A hand trolley carries a track robot, 45 kg in all, and this is one of the two outer members of its frame; 40 are needed a year. Measured from the member's middle, a post foot 50 mm long stands on top at each ±288 mm, held by M6 screws from below at ±271 and ±305 on the centre line. Castor plates cover the underside from ±234 to ±294 and take M6 screws at ±240 and ±288. Cross members of 40 × 40 mm butt against the inner face at ±288, with brackets screwed at ±242, M6 at mid-height. Castor and bracket screws can only be reached from outside, and the trolley must pass a 750 mm doorway with this member lying across it.

Castors and brackets want threads on two faces that can only be reached from outside. A 40 × 40 extruded profile with a slot in each face gives them anywhere along its length, through slot nuts pushed in from the end. It is bought as bar, sawn to 636 mm and anodised. That length ends 5 mm beyond the post feet and passes the doorway with 114 mm to spare.

Only the post screws need machining. The castor plates cover the screws at ±271, so their heads must lie inside the rail. I drill 6.6 mm through and counterbore 11 mm from below, 12.5 deep. This opens the slot's 8.2 mm mouth for the head and seats it on the core. The posts stand almost over the castors, so their load, under 110 N each on average, hardly bends the rail.

The part in FreeCAD (millimetres):

```python
"""Side rail."""

import FreeCAD as App
import Part
from FreeCAD import Vector

BOTH = (-1, 1)
CLEAR = {3: 3.4, 4: 4.5, 5: 5.5, 6: 6.6, 8: 9}
SINK = {4: 8, 5: 10, 6: 11}


def pair(half, about=0):
    return (about - half, about + half)


DOLLY_HALF_Y = 288
SIDE_RAIL_L = 636
PROFILE, SLOT, LIP, SLOT_WIDE, SLOT_DEEP = 40, 8.2, 4.5, 20, 12.2  # 40 x 40 profile, slot 8
CORE_HOLE, CORNER_VOID = 6.8, (11.5, 18.5)
POST_BOLT_Y = 17
POST_SINK = 12.5


def holes(shape, places, d, depth):
    return shape.cut([Part.makeCylinder(d / 2, depth, p) for p in places])


def counterbored(shape, places, d, sink, depth):
    shape = holes(shape, places, CLEAR[d], depth)
    return holes(shape, places, SINK[d], sink)


def profile_outline():
    half, floor = PROFILE / 2, PROFILE / 2 - SLOT_DEEP
    flank = [(SLOT / 2, half), (SLOT / 2, half - LIP), (SLOT_WIDE / 2, half - LIP), (SLOT_WIDE / 2, SLOT_WIDE / 2 + 1.5), (floor - 1.5, floor)]
    side = [(1 - half, half)] + [(-u, v) for u, v in flank] + flank[::-1] + [(half - 1, half)]
    return side + [(v, -u) for u, v in side] + [(-u, -v) for u, v in side] + [(-v, u) for u, v in side]


def dolly_rail(length):
    points = [Vector(-length / 2, y, z) for y, z in profile_outline()]
    body = Part.Face(Part.makePolygon(points + points[:1])).extrude(Vector(length, 0, 0))
    voids = [Part.makeCylinder(CORE_HOLE / 2, length, Vector(-length / 2, 0, 0), Vector(1, 0, 0))]
    size = CORNER_VOID[1] - CORNER_VOID[0]
    for y in (-CORNER_VOID[1], CORNER_VOID[0]):
        for z in (-CORNER_VOID[1], CORNER_VOID[0]):
            voids.append(Part.makeBox(length, size, size, Vector(-length / 2, y, z)))
    return body.cut(voids)


rail = dolly_rail(SIDE_RAIL_L)
rail = counterbored(rail, [Vector(x, 0, -PROFILE / 2) for s in BOTH for x in pair(POST_BOLT_Y, s * DOLLY_HALF_Y)], 6, POST_SINK, PROFILE)

result = rail.removeSplitter()
Part.show(result)
```
